Two halves, joined at x = 0, form the cradle that carries a drone's camera head and its tilt servo. Yours is the right one. Origin on the tilt axis, x left, y aft, z up, mm.

- Head: 22 wide, with 2.32 bores on the axis; its back swings within radius 8, its front within 11.6. It tilts from level to 80° nose down, moved by the push rod on a 2 mm pin that stands 4.2 from the axis and reaches x = −13.7.
- Servo: x = −9.2 to 5.8, y = −3.1 to 9.7, z = 9.3 to 15.5. Its horn and push rod reach x = −13.7; its lead leaves aft at z = 13. Peak 15 mN·m.
- Left half: bosses for 1.4 screws at y = −8, z = 10.6 and y = 12.7, z = 8.
- Soft dampers: 2.4 necks at x = −7, y = −8.4 and x = −10, y = 13.9, gripping 1.15 thick material with its top at z = 15.6.
- Bay: side wall x = −16.5, ceiling z = 19.7, rear wall y = 17.

The camera's ribbon loops behind the head, below z = 5. The whole unit weighs 10 to 13 g. 60,000 a year.

Splitting at x = 0 lets each half open straight along x in its tool, with axle pin, ribs and lugs all drawn the same way. ABS suits the light load; the walls are 1.1 mm.

The half is a cup 15.6 mm deep, which leaves 0.9 mm to the bay's wall and room inside for the horn and rod. Its front and lower part is cut away 8.4 mm from the tilt axis, so the head can swing, and the remaining edges stop a head that is forced too far. Beside the head an ear carries a 2.2 mm axle pin, with a 3.6 mm shoulder 0.2 mm from the head's side.

Ribs form a nest round the servo, and one stops 0.1 mm from its end. The rear wall is open for the ribbon's loop and notched for the servo's lead.

Two lugs have slots 2.3 mm wide, open to the side, so the 2.4 mm damper necks are pushed in and gripped. Short 1.4 mm bosses with clearance holes meet the left half's threaded ones.

The part in build123d (millimetres):

```python
"""Cradle right."""

import math
from functools import cache
from build123d import *

WALL = 1.1  # shells
DRAFT = 1.0
LEAD_IN = 0.3  # on pins and their holes
PLAY = 0.2  # between mouldings that move or come apart
FAR = 150  # beyond every piece
SMALL = {"d": 1.4, "pilot": 1.1, "clear": 1.6, "well": 3.0, "boss": 3.0}
HEAD_FRONT = [(0, 11, 7.7, 4), (4, 10.9, 7.5, 4), (7.8, 10.6, 6.8, 4.2), (10.2, 9.4, 5.5, 4.2)]  # depth, half width, half height, radius
CRADLE = [(-8.8, -7.2, 7), (11.1, -7.2, 7), (11.1, 18.1, 2.5), (-5.2, 18.1, 2.5)]  # y, z, radius
CRADLE_X, EAR_X, CRADLE_EDGE = 15.6, 11.4, 2.2
HEAD_ROOM = 8.4  # its edges stop a head that is forced, before the push rod can pass dead centre
AXLE_D, AXLE_X, AXLE_SHOULDER = 2.2, 9.7, 3.6
CRADLE_SCREWS, CRADLE_BOSS = [(-8.0, 10.6), (12.7, 8)], {1: 4.5, -1: 1.4}  # y, z; the bosses' length on each half
SERVO_X, SERVO_Y, SERVO_Z, SERVO_AXIS = (-9.2, 5.8), (-3.1, 9.7), (9.3, 15.5), 12.4
BIAS_WIRE = 0.3
BIAS_R = 2.2
BIAS_PEG = (3.5, 1.4, 12.9)
DAMPERS, LUG_Z = [(7, -8.4), (10, 13.9)], (14.45, 15.6)  # x, y
DAMPER_NECK = 2.4


def outline(corners, inset=0.0):
    """A closed line through anticlockwise corners (x, y, radius), moved in by inset."""
    points, turns = [Vector(x, y) for x, y, _ in corners], []
    for before, here, after, (_, _, radius) in zip(points[-1:] + points, points, points[1:] + points[:1], corners):
        a, b = (here - before).normalized(), (after - here).normalized()
        angle = math.atan2(a.cross(b).Z, a.dot(b))
        here += Vector(-a.Y - b.Y, a.X + b.X) * (inset / (1 + a.dot(b)))
        radius = radius and max(radius - inset * math.copysign(1, angle), 0.2)
        run = radius * abs(math.tan(angle / 2))
        turns.append((here - a * run, a, here + b * run))
    edges = []
    for (start, way, end), following in zip(turns, turns[1:] + turns[:1]):
        if (end - start).length > 1e-6:
            edges.append(Edge.make_tangent_arc(start, way, end))
        edges.append(Edge.make_line(end, following[0]))
    return Wire(edges)


def rect(x0, x1, y0, y1, r=0):
    return [(x0, y0, r), (x1, y0, r), (x1, y1, r), (x0, y1, r)]


def lean(height, draft=DRAFT):
    return abs(height) * math.tan(math.radians(draft))


def stack(levels, at=Plane.XY, ruled=True):
    """A loft through levels (corners, inset, height)."""
    return Solid.make_loft([at * outline(corners, inset).moved(Pos(0, 0, z)) for corners, inset, z in levels], ruled)


def block(corners, z0, z1, inset=0.0, draft=DRAFT, at=Plane.XY):
    """A prism that has its full size at z0 and narrows toward z1."""
    if not draft:
        return Solid.extrude(at * Face(outline(corners, inset)).moved(Pos(0, 0, z0)), at.z_dir * (z1 - z0))
    return stack([(corners, inset, z0), (corners, inset + lean(z1 - z0, draft), z1)], at)


def post(x, y, d, z0, z1, draft=DRAFT, at=Plane.XY):
    """A boss or core pin that has its diameter at z0 and narrows toward z1."""
    base = Plane(at.from_local_coords((x, y, z0)), at.x_dir, at.z_dir * math.copysign(1, z1 - z0))
    if not draft:
        return Solid.make_cylinder(d / 2, abs(z1 - z0), base)
    return Solid.make_cone(d / 2, d / 2 - lean(z1 - z0, draft), abs(z1 - z0), base)


def box(x0, x1, y0, y1, z0, z1):
    return Solid.make_box(x1 - x0, y1 - y0, z1 - z0, Plane((x0, y0, z0)))


def cradle_skin(inset=0.0):
    cup = block(CRADLE, -1, CRADLE_X - inset, inset, DRAFT * 0.7, Plane.YZ)
    return cup.fillet(CRADLE_EDGE - inset, cup.faces().sort_by(Axis.X)[-1].edges())


@cache
def cradle_outside(side):
    """Either half of the cradle, drawn on the +x side."""
    with BuildPart() as half:
        add(cradle_skin())
        for (x, y), wall in zip(DAMPERS, (CRADLE[3][0] + 0.5, CRADLE[2][0] - 0.5)):
            tip = y + math.copysign(DAMPER_NECK, y)
            add(block(rect(min(wall, tip), max(wall, tip), *LUG_Z), -1, x + 2, -lean(x + 1, 0.6 * DRAFT), 0.6 * DRAFT, Plane.YZ))
            with BuildSketch(Plane.XY.offset(LUG_Z[0] - 0.5)):
                SlotCenterPoint((x + 2, y), (x, y), DAMPER_NECK - 0.1)
            extrude(amount=2, mode=Mode.SUBTRACT)
        for (y, z), wall in zip(CRADLE_SCREWS, (CRADLE[3][0] + 1, CRADLE[2][0] - 2)):
            tip = y + math.copysign(1.9, y)
            add(block(rect(min(wall, tip), max(wall, tip), z - 1.9, z + 1.9, 1.7), -1, CRADLE_BOSS[side], at=Plane.YZ))
            add(post(y, z, SMALL["pilot" if side > 0 else "clear"] + 0.07, 6, -1.5, 0.6 * DRAFT, Plane.YZ), mode=Mode.SUBTRACT)
    return half.part


@cache
def cradle_inside(side):
    (y0, y1), (z0, z1), back = SERVO_Y, SERVO_Z, CRADLE[2][0]
    with BuildPart() as room:
        add([box(-FAR, 0, -FAR, FAR, -FAR, FAR), cradle_skin(WALL)])
        add(block(rect(-20, HEAD_ROOM, -20, HEAD_ROOM), EAR_X, -1, 0, -DRAFT, Plane.YZ))
        add(block(rect(0, 20, -20, 5.5), 7, -1, 0, -DRAFT, Plane.YZ))  # for the ribbon's loop
        if side < 0:
            add(block(rect(y1 - 1, 20, SERVO_AXIS - 0.4, SERVO_AXIS + 1.6), 4.5, -1, 0, -DRAFT, Plane.YZ))  # for the servo's lead
        middle = (SERVO_AXIS - WALL / 2, SERVO_AXIS + WALL / 2)
        ribs = [rect(-9, y0 + 0.9, z0 - 0.1 - WALL, z0 - 0.1), rect(y1 - 3, back, z0 - 0.1 - WALL, z0 - 0.1), rect(-9, y0 - 0.15, *middle),
                rect(y0, y0 + WALL, z1 + 0.15, 19), rect(y1 - 3, y1 - 3 + WALL, z1 + 0.15, 19)]  # the servo's nest
        add([block(rib, 0, CRADLE_X, 0, -0.5 * DRAFT, Plane.YZ) for rib in ribs], mode=Mode.SUBTRACT)
        add(block(rect(y1 - 2, back, *middle), abs(SERVO_X[side > 0]) + 0.1, CRADLE_X, 0, -DRAFT, Plane.YZ), mode=Mode.SUBTRACT)
        add([post(0, 0, AXLE_SHOULDER, HEAD_FRONT[0][1] + PLAY, CRADLE_X, -DRAFT, Plane.YZ), post(0, 0, AXLE_D, AXLE_X + LEAD_IN, CRADLE_X, 0, Plane.YZ),
             post(0, 0, AXLE_D, AXLE_X + LEAD_IN, AXLE_X, 45, Plane.YZ)], mode=Mode.SUBTRACT)
        if side > 0:
            z, d, x = BIAS_PEG
            add(post(-BIAS_R - (BIAS_WIRE + d) / 2, z, d, x, CRADLE_X, 0, Plane.YZ), mode=Mode.SUBTRACT)
    return room.part


outside = cradle_outside(-1)
inside = cradle_inside(-1)
mirrored = Plane.YZ

with BuildPart() as piece:
    add(outside)
    add(inside, mode=Mode.SUBTRACT)
    if mirrored:
        mirror(about=mirrored, mode=Mode.REPLACE)

result = piece.part
```
